Each sprung wheel arm of a small tracked snow vehicle needs a fixed pin that limits its swing and anchors its spring. Take the outer face of the hull's side as zero, outward positive. The side is 5 mm of aluminium in all, with a 3.4 mm hole for the pin, 12 mm above the arm's pivot. The arm runs from 2 to 8 mm out. Its curved slot is 4.4 mm wide, with end centres at ±14°, and the arm must stop at ±15°. The spring's leg, of wire up to 1.6 mm, crosses the pin at 9.1 mm and presses with up to 37 N. The arm can add 25 N at 5 mm. Nothing stands in the way out to 20 mm. Snow and melt water reach it. We need 200 a year.

The pin is a small cantilever, so I turn it from 303 stainless, which also stands the wet. A 4 mm shank leaves 0.2 mm of play at the slot's end; at 12 mm radius that adds 1° to the slot's 14°.

It is held by an M3 thread, 8.5 mm long, through the 5 mm wall into a nut. A 7 mm flange bears on the wall. It is 1.5 thick, so the arm clears it by 0.5. With both loads taken together, the moment at the flange is 37 x 7.6 + 25 x 3.5 = 370 N mm, or 59 MPa in the shank. The nut must clamp with about 130 N to keep the flange from tipping, which is easy for M3.

The shank runs to 14 mm, about 4 mm beyond the spring's leg, so the leg cannot work its way off. The tip is chamfered.

The model, in CadQuery:

```python
"""Stop pin."""

import cadquery as cq

STOP_D = 4


def stud_end(d, length):
    """A thread below z = 0, with its chamfer and relief."""
    root = d * 0.36
    return [(0, -length), (root, -length), (d / 2, -length + d * 0.14), (d / 2, -1.2), (root, -1.2), (root, 0)]


STOP_PIN = [*stud_end(3, 8.5), (3.5, 0), (3.5, 1.5), (STOP_D / 2, 1.5), (STOP_D / 2, 13.6), (1.6, 14), (0, 14)]
profile = cq.Workplane("XZ").polyline(STOP_PIN).close()

result = profile.revolve(360, (0, 0, 0), (0, 1, 0))
```
